Design the rear wall of a square vacuum chamber in a laboratory drying oven. Positions are from the chamber's axis, seen from the front.

- It closes the end of a shell 458 mm square outside and 450 mm inside, with 36 mm outside corner radii. The joint must be vacuum-tight.
- Two pipes pass into it, also vacuum-tight: 25 mm outside diameter at 112 mm left, and 10 mm at 22 mm left. Both are 135 mm below the axis.
- Two horizontal stiffening bars, 450 mm long, 8 mm thick and 40 mm deep, stand on its rear face, centred 75 mm above and below the axis.
- The atmosphere presses on it with 101 kPa while the chamber is at up to 200 °C.
- Solvent vapour touches the inside, which is wiped with 70% ethanol.
- Yearly need: 300.

About 0.101 x 458² = 21 kN presses on this wall, so its thickness depends on how far it spans unsupported. The widest strip lies between a bar and the shell: 225 - 79 = 146 mm. Taken as clamped, 4 mm sheet sees 0.101 x 146² / (2 x 4²) = 67 MPa. Without the bars, a clamped 450 mm square would see 0.308 x 0.101 x 450² / 4² = 394 MPa, well past the yield of 304.

The plate is flat, so laser cutting gives the whole shape in one pass. Its outline repeats the shell's, 458 mm square with 36 mm corners, so it covers the wall's end and the seam can be welded from outside.

The pipe holes are 25.2 and 10.2 mm, which lets the tubes slide in with 0.1 mm a side for the weld. The larger hole's edge is 43 mm below the lower bar, so neither bar has to be cut. 304 resists the vapour and the wipes; passivating after welding restores its surface.

The part in CadQuery (millimetres):

```python
"""Chamber back."""

import cadquery as cq

BORE = 450
CORNER = 32
WALL = 4
WELD_GAP = 0.2
SKIN = BORE / 2 + WALL
END_Y = 525
PUMP_X = -112
GAUGE_X = -22
PORT_Z = -135
PUMP_TUBE, SMALL_TUBE = (25, 1.5, 50), (10, 1, 25)  # outside, wall, bend radius

back = (
    cq.Workplane("XZ", origin=(0, END_Y, 0))
    .rect(2 * SKIN, 2 * SKIN)
    .extrude(-WALL)
    .edges("|Y")
    .fillet(CORNER + WALL)
    .faces("<Y")
    .workplane(origin=(0, END_Y, 0))
    .moveTo(PUMP_X, PORT_Z)
    .circle((PUMP_TUBE[0] + WELD_GAP) / 2)
    .moveTo(GAUGE_X, PORT_Z)
    .circle((SMALL_TUBE[0] + WELD_GAP) / 2)
    .cutThruAll()
)

result = back
```
